We need 40 rear chassis beams a year for a lifting work platform. Measured from the beam's middle, two lift posts stand on its top at 290 mm each side, held by vertical M12 bolts 48 mm either side of each post, and each post brings a bending moment of 0.95 kN m across the vehicle and 0.6 kN m lengthwise; the side members, 40 mm wide and 80 mm high, butt against its front face at 420 mm. It also carries hand loops whose outermost feet reach 526 mm, stores a 10 mm pin crosswise at mid-height under each post, and holds a stop button by two M6 screws in its rear face, 358 and 482 mm to the right, all outdoors.

An 80 × 80 × 3 mm tube in S355 matches the side members' height and resists bending and twist alike. At the bolt holes about 18.5 cm³ remains, so 0.95 kN m gives at most 51 MPa. The lengthwise moment twists the tube with about 17 MPa.

The long bolts would crush a 3 mm hollow section. The upper wall therefore has 17.5 mm holes, through which a sleeve drops in and stands on the lower wall; that wall has only the 13.5 mm bolt hole. The four bolt places are at 242 and 338 mm each side.

The length is 1,070 mm, so the beam runs 9 mm past the outermost loop foot. Two 11 mm cross holes at 290 mm store the pins, and two 9 mm holes in the rear wall take M6 rivet nuts for the button.

The beam is sawn square and galvanized after welding. Its ends stay open, which drains the zinc, and their edges are broken because hands come near them.

CAD program (CadQuery, mm):

```python
"""Tail beam. The origin is the centre of its right end, 535 from the beam's middle; z runs to the left along the beam, x up and y to the front."""

import cadquery as cq

SHS_80 = (80, 80, 3, 6)
EDGE_BREAK = 0.3
CLEAR = {3: 3.4, 4: 4.5, 5: 5.5, 6: 6.6, 8: 9, 10: 11, 12: 13.5, 14: 15.5, 16: 17.5, 20: 20.5}
CRUSH_HOLE = 17.5
RIVET_NUT = {5: 7, 6: 9}
FRAME_DEPTH = 80
POST_X = 290
OUTRIGGER_X = 535
FOOT_BOLT_X = 48
STATION_X, STATION_BOLT = -420, 62  # the stop button on the tail beam
PROP_HOLE = 11


def tube(section, length):
    """A length of hollow section along Z, its depth along X; its square cuts are broken inside and out."""
    deep, wide, wall, r = section
    bore = (
        cq.Workplane("XY")
        .rect(deep - 2 * wall, wide - 2 * wall)
        .extrude(length)
        .edges("|Z")
        .fillet(r - wall)
    )
    return (
        cq.Workplane("XY")
        .rect(deep, wide)
        .extrude(length)
        .edges("|Z")
        .fillet(r)
        .cut(bore)
        .faces("|Z")
        .edges()
        .chamfer(EDGE_BREAK)
    )


STATION_SCREW_X = [STATION_X + x for x in (-STATION_BOLT, STATION_BOLT)]


def sleeved_holes(body, places, bolt):
    """A crush sleeve goes in through the upper wall and stands on the lower one."""
    spots = cq.Workplane("YZ").pushPoints([(0, z) for z in places])
    return (
        body
        .cut(spots.circle(CRUSH_HOLE / 2).extrude(60))
        .cut(
            cq.Workplane("YZ")
            .pushPoints([(0, z) for z in places])
            .circle(CLEAR[bolt] / 2)
            .extrude(-FRAME_DEPTH)
        )
    )


FOOT_BOLTS_X = [side * POST_X + x for side in (1, -1) for x in (-FOOT_BOLT_X, FOOT_BOLT_X)]


def make_tail_beam():
    beam = tube(SHS_80, 2 * OUTRIGGER_X)
    beam = sleeved_holes(beam, [OUTRIGGER_X + x for x in FOOT_BOLTS_X], 12)
    # the prop pins are kept here
    prop_holes = (
        cq.Workplane("XZ")
        .pushPoints([(0, OUTRIGGER_X + x) for x in (-POST_X, POST_X)])
        .circle(PROP_HOLE / 2)
        .extrude(60, both=True)
    )
    station_holes = (
        cq.Workplane("XZ")
        .pushPoints([(0, OUTRIGGER_X + x) for x in STATION_SCREW_X])
        .circle(RIVET_NUT[6] / 2)
        .extrude(50)
    )
    return beam.cut(prop_holes).cut(station_holes)


result = make_tail_beam()
```
